- Carries the coil spring that presses a cart's drive wheel to the floor, and stops the wheel's upward travel.
- Datum: the upper edge of the wheel's swinging arm, flat, 10 mm wide, with an M6 thread in its middle. The arm's pivot lies 80 mm along from the thread and 18 mm above the datum.
- Spring: 24 mm inside, 32 mm outside, 60 mm long at rest. It presses with 510 N, rising to about 600 N.
- The chassis plate's underside is 66 mm above the datum at rest, and the spring bears on it. Over the thread the plate has a slot of 11 x 20 mm, its length along the arm.
- After 5.5 mm of upward travel the part must meet the plate, with up to 1,300 N.
- An M6 screw comes down through the slot into the arm. Its sleeve, 10 mm outside and 6.6 mm inside, stands on the part.
- Indoor floors, wet cleaning.
- 80 a year.

The part has to seat a spring, centre it and act as a bump stop, all on one axis, so it is a single turned piece of mild steel, zinc-plated against wet floors.

- **Flange, 34 x 6 mm.** The 66 mm space less the 60 mm spring leaves 6 mm. It overhangs the 10 mm edge, but 300 N a side at about 4 mm gives only some 6 N/mm².
- **Pilot, 23 x 5 mm.** It centres the spring with 0.5 mm of play all round; its chamfer leads the coil on.
- **Stem, 16 mm.** It ends 60.5 mm above the arm, 5.5 mm short of the plate. The arm's swing tilts it by nearly 4° on the way, so its rim away from the pivot touches first, after about 5.3 mm. Being wider than the 11 mm slot, it lands on both sides of it, but on the rim and not flat. At a yield of 235 N/mm², 1,300 N needs 5.5 mm², so the rim beds in by up to 0.2 mm, and loses its zinc there, before it carries the full load. The stem keeps 4 mm clear of the coils at rest, and about 1 mm at the stop.
- **Bore, 7.5 mm.** It clears the M6 screw, which clamps sleeve and seat to the arm together.

The part in OpenSCAD (millimetres):

```openscad
// Spring seat. The spring stands on its flange; its stem meets the chassis at the end of the travel. z = 0 is the flange's top, 6 above the arm's edge.

$fn = 96;

// 510 N; with its own weight a wheel bears 290 N, and the castors carry the rest
SPRING_WIRE = 4;
SPRING_OUTER = 32;
SPRING_FITTED = 60;
ROCKER_TRAVEL = 5.5;
STEM_D = 16;

STEM_L = SPRING_FITTED - ROCKER_TRAVEL;

pilot = SPRING_OUTER - 2 * SPRING_WIRE - 1;
flange = SPRING_OUTER + 2;
bore = 7.5;

module seat() {
    rotate_extrude()
        polygon([
            [bore / 2, -6],
            [flange / 2 - 0.5, -6],
            [flange / 2, -5.5],
            [flange / 2, -0.5],
            [flange / 2 - 0.5, 0],
            [pilot / 2, 0],
            [pilot / 2, 4],
            [pilot / 2 - 1, 5],
            [STEM_D / 2, 5],
            [STEM_D / 2, STEM_L - 0.5],
            [STEM_D / 2 - 0.5, STEM_L],
            [bore / 2, STEM_L]
        ]);
}

seat();
```
